The bezel holds and frames the camera in a toy quadcopter's front wall. Take the lens axis and the wall's outer face as datum. The camera's case is 4.5 mm square and 2.4 mm deep, with a 4 mm lens barrel 1.8 mm long in front and a flat lead behind; the lens should end within 0.5 mm of the wall's face and be safe from a bump. The frame is two halves that close vertically on the part. Their opening is 8.9 mm wide, reaches from the frame's underside to 3.6 mm above the axis, and is cut back to 4.15 mm behind the face. Beside it, behind the wall, they leave a gap from 2.9 mm below to 1.2 mm above the axis. More than 1.6 mm behind the face, folded propellers need all the room over 2.3 mm above the axis. The run is 100,000 a year.

The halves close on the part anyway, so they can hold it without screws. Two wings, 10.4 mm wide overall, are wider than the 8.9 mm opening and lie in the gap behind the wall. At 3.9 mm high they have 0.2 mm to spare there.

The camera slides in from behind, into a pocket that narrows from 4.65 to 4.6 mm square, and its lens ends 0.2 mm outside the wall. A round barrel, 7.4 mm across, stands 1.8 mm out, so a bump meets the barrel and not the lens. The 3 mm hole in front of the lens widens in two steps, which keep the barrel's edge out of the view.

Behind 1.6 mm the case is cut off 2.2 mm above the axis for the propellers.

The part is ABS and is drawn from its mould along the lens axis, so that pocket, barrel and steps need no slides. A shallow hood finishes the opening above.

The front half of the mould forms the case's sides, because the wings stand out behind them. Sides that narrowed to the rear would be 0.03 mm a side narrower at the wings than at the hood, and would catch there. So these sides and the hood's narrow toward the front by 0.6°, from 8.6 mm across at the rear to 8.5 mm at the hood's front edge. The case's top and bottom lie behind hood and barrel, so the rear half forms them, and they narrow to the rear. Pocket and barrel have 0.6° too, the pocket widening to the rear and the barrel narrowing to the front. Only the steps and the 3 mm hole, at most 1 mm deep, are straight.

CAD program (build123d, mm):

```python
"""Camera bezel."""

import math
from build123d import *

RIB_DRAFT = 0.6
DECK_TOP = 15.8
LENS_Z = 13.6
BEZEL_HALF = 4.3  # at the rear; the sides narrow toward the front
HOOD_Z, HOOD_OUT, HOOD_BULGE, HOOD_BACK = (-0.6, 5.9), 1.0, 0.55, 0.05
BARREL_D, BARREL_OUT = 7.4, 1.8
LENS_RINGS = [(5.8, 0.3), (4.4, 0.6)]  # diameter, depth
LENS_HOLE_D = 3.0
CASE_HALF, CASE_BACK = 3.45, -4.0  # from 1.6 mm behind the wall's face the case ends DECK_TOP - LENS_Z above the axis, under the folded blades
WING_HALF, WING_Z, WING_THICK = 5.2, (-2.75, 1.15), 1.15
CAMERA, CAMERA_BARREL_D, CAMERA_FRONT = (4.5, 2.4, 4.5), 4.0, 0.2


def faceted(sections, ring=False):
    """A solid with flat facets through sections that have the same number of corners."""
    sections = [[Vector(*p) for p in s] for s in sections]
    facets = [] if ring else [sections[0], sections[-1]]
    for one, two in zip(sections, sections[1:] + sections[:1] * ring):
        for a, b, c, d in zip(one, one[1:] + one[:1], two[1:] + two[:1], two):
            if abs((b - a).cross(c - a).normalized().dot(d - a)) < 1e-8:
                facets.append([a, b, c, d])
            else:
                facets += [[a, b, c], [a, c, d]] if (c - a).length < (d - b).length else [[a, b, d], [b, c, d]]
    solid = Solid(Shell([Face(Wire.make_polygon(f)) for f in facets]))
    return solid.fix().clean()


def lean_in(height, angle=RIB_DRAFT):
    return abs(height) * math.tan(math.radians(angle))


def rib(x0, x1, y0, y1, root, tip, angle=RIB_DRAFT):
    """A drafted block that stands or hangs from z = root."""
    ends = [(root, 0), (tip, lean_in(tip - root, angle))]
    return faceted([[(x0 + d, y0 + d, z), (x1 - d, y0 + d, z), (x1 - d, y1 - d, z), (x0 + d, y1 - d, z)] for z, d in ends])


def along_lens(half, z0, z1, root, tip, angle=RIB_DRAFT):
    """A block, half its width on each side of the lens axis, that is drafted along this axis from y = root."""
    return Rot(-90, 0, 0) * rib(-half, half, -z1, -z0, root, tip, angle)


def camera_pocket():
    """The camera's room, which widens to the rear."""
    wide, deep, _ = CAMERA
    half, radius, long = wide / 2 + 0.05, CAMERA_BARREL_D / 2 + 0.1, CAMERA_FRONT - CASE_BACK
    case = along_lens(half, -half, half, CASE_BACK + deep, CASE_BACK, -RIB_DRAFT)
    return case.fuse(Solid.make_cone(radius + lean_in(long), radius, long, Plane((0, CASE_BACK, 0), z_dir=(0, 1, 0))))


with BuildPart() as bezel:
    with BuildSketch(Plane.XY.offset(HOOD_Z[0])):
        with BuildLine():
            back = Polyline((BEZEL_HALF, HOOD_OUT), (BEZEL_HALF, HOOD_BACK), (-BEZEL_HALF, HOOD_BACK), (-BEZEL_HALF, HOOD_OUT))
            ThreePointArc(back @ 1, (0, HOOD_OUT + HOOD_BULGE), back @ 0)
        make_face()
    extrude(amount=HOOD_Z[1] - HOOD_Z[0])
    add(along_lens(BEZEL_HALF, *HOOD_Z, CASE_BACK, BARREL_OUT), mode=Mode.INTERSECT)  # the hood's draft, in line with the case's sides
    barrel_long = BARREL_OUT - HOOD_BACK
    add(Solid.make_cone(BARREL_D / 2 + lean_in(barrel_long), BARREL_D / 2, barrel_long, Plane((0, HOOD_BACK, 0), z_dir=(0, 1, 0))))
    chamfer(bezel.faces().sort_by(Axis.Y)[-1].edges(), 0.15)
    # The bezel's case round the camera: its sides narrow toward the front, its top and bottom to the rear.
    lean = lean_in(HOOD_BACK - CASE_BACK)
    ends = [(BEZEL_HALF - lean, HOOD_BACK, CASE_HALF), (BEZEL_HALF, CASE_BACK, CASE_HALF - lean)]
    add(faceted([[(-x, y, -z), (x, y, -z), (x, y, z), (-x, y, z)] for x, y, z in ends]))
    add(along_lens(WING_HALF, *WING_Z, CASE_BACK, CASE_BACK + WING_THICK))  # wings, trapped between the frame halves
    add(camera_pocket(), mode=Mode.SUBTRACT)
    add(along_lens(BEZEL_HALF, DECK_TOP - LENS_Z, CASE_HALF, CASE_BACK + CAMERA[1], CASE_BACK, -RIB_DRAFT), mode=Mode.SUBTRACT)
    for diameter, depth in [*LENS_RINGS, (LENS_HOLE_D, BARREL_OUT)]:
        with BuildSketch(Plane.XZ.offset(-BARREL_OUT)):
            Circle(diameter / 2)
        extrude(amount=depth, mode=Mode.SUBTRACT)

result = bezel.part
```
